Inside a pallet truck's left fork, a channel open at the bottom and 174 mm wide between its walls, a battery of 6.8 kg must be held from below and be removable. Measure across from the fork's centre line, outward positive, and along from the front rib's middle. Two ribs, 10 mm thick, stand at 0 and 660, with M4 threads at −72, 0 and 60 in their lower edges, which are 3 mm above the channel's. The battery has M4 threads in its base at 56 and −4, at 70 and 610 along. Nothing may hang below the channel, which runs 16 mm above the floor. One is needed for each of 200 trucks a year.

There are 3 mm between the ribs and the lowest permitted plane, so the tray is a flat 3 mm plate that ends flush with the channel. The load is light: the battery's feet are 70 and 50 mm from the ribs, so its 67 N hardly bends the plate. S235 is enough.

It is laser-cut, 170 mm wide and 680 mm long. That leaves 2 mm to each wall for paint and for the folded channel's tolerance, and 5 mm beyond each rib. The corners have a 4 mm radius.

All ten screw holes are countersunk from below. An M4 head is 2.5 mm deep, so it disappears in the plate and cannot catch on the floor. Four screws fix the battery to the tray on the bench, and six hold both in the fork. The model shows all edges sharp: after cutting, the chamfer mill must break them by 0.3 mm, for the hands that lift the tray in.

The model, in build123d:

```python
"""Left battery tray. Its underside is z = 0. X runs inward from the fork's centre line, against the brief's measure, and the front rib's middle is at y = 75."""

from build123d import *

SIDES = (-1, 1)
UP = (0, 0, 1)
DOWN = (0, 0, -1)
STANDING = (Align.CENTER, Align.CENTER, Align.MIN)
HANGING = (Align.CENTER, Align.CENTER, Align.MAX)
CLEARANCE = {3: 3.4, 4: 4.5, 5: 5.5, 6: 6.6, 8: 9}


def corners(x, y, centre=(0, 0)):
    return [(centre[0] + i * x, centre[1] + j * y) for i in SIDES for j in SIDES]


FORK_WIDTH = 184
FORK_T = 5
FORK_INSIDE = FORK_WIDTH / 2 - FORK_T
PAN_T = 3
RIB_Y, RIB_T, RIB_SCREW_X = (70, 730), 10, (-72, 0, 60)
BATTERY_X = 26
BATTERY_Y = 415
BATTERY_SCREWS = (30, 270)


def drilled(at, d, depth, along=DOWN, **more):
    return {"at": at, "along": along, "d": d, "depth": depth, **more}


def countersunk(at, m, depth, along=DOWN):
    return drilled(at, CLEARANCE[m], depth, along, countersink=round(2.24 * m, 1))  # ISO 10642


def cut_holes(holes):
    """Cuts a list of holes in the piece that is being built. Threads are plain, at their major diameter."""
    for hole in holes:
        with Locations(Plane(hole["at"], z_dir=-Vector(hole["along"]))):
            Cylinder(hole.get("ream", hole["d"]) / 2, hole["depth"], align=HANGING, mode=Mode.SUBTRACT)
            if "tap" in hole:
                Cylinder(hole["tap"] / 2, hole["tap_depth"], align=HANGING, mode=Mode.SUBTRACT)
            if "countersink" in hole:
                Cone(0, hole["countersink"] / 2, hole["countersink"] / 2, align=HANGING, mode=Mode.SUBTRACT)
            if "exit" in hole:
                with Locations((0, 0, -hole["depth"])):
                    Cone(hole["countersink"] / 2, 0, hole["countersink"] / 2, align=STANDING, mode=Mode.SUBTRACT)
            if hole.get("blind"):
                with Locations((0, 0, -hole["depth"])):
                    Cone(0, hole["d"] / 2, 0.3 * hole["d"], align=HANGING, mode=Mode.SUBTRACT)


BATTERY_TRAY_SCREWS = [(x, y + RIB_T / 2) for y in RIB_Y for x in RIB_SCREW_X]
BATTERY_FEET = corners(*BATTERY_SCREWS, (BATTERY_X, BATTERY_Y))
TRAY_MID = (RIB_Y[0] + RIB_Y[1] + RIB_T) / 2


def battery_tray_holes(side):
    return [countersunk((side * x, y, 0), 4, PAN_T, UP) for x, y in BATTERY_TRAY_SCREWS + BATTERY_FEET]


def make_right_battery_tray():
    with BuildPart() as tray:
        with BuildSketch():
            with Locations((0, TRAY_MID)):
                RectangleRounded(2 * FORK_INSIDE - 4, RIB_Y[1] - RIB_Y[0] + RIB_T + 10, 4)
        extrude(amount=PAN_T)
        cut_holes(battery_tray_holes(1))
    return tray.part


with BuildPart() as tray:
    add(make_right_battery_tray())
    mirror(about=Plane.YZ, mode=Mode.REPLACE)

result = tray.part
```
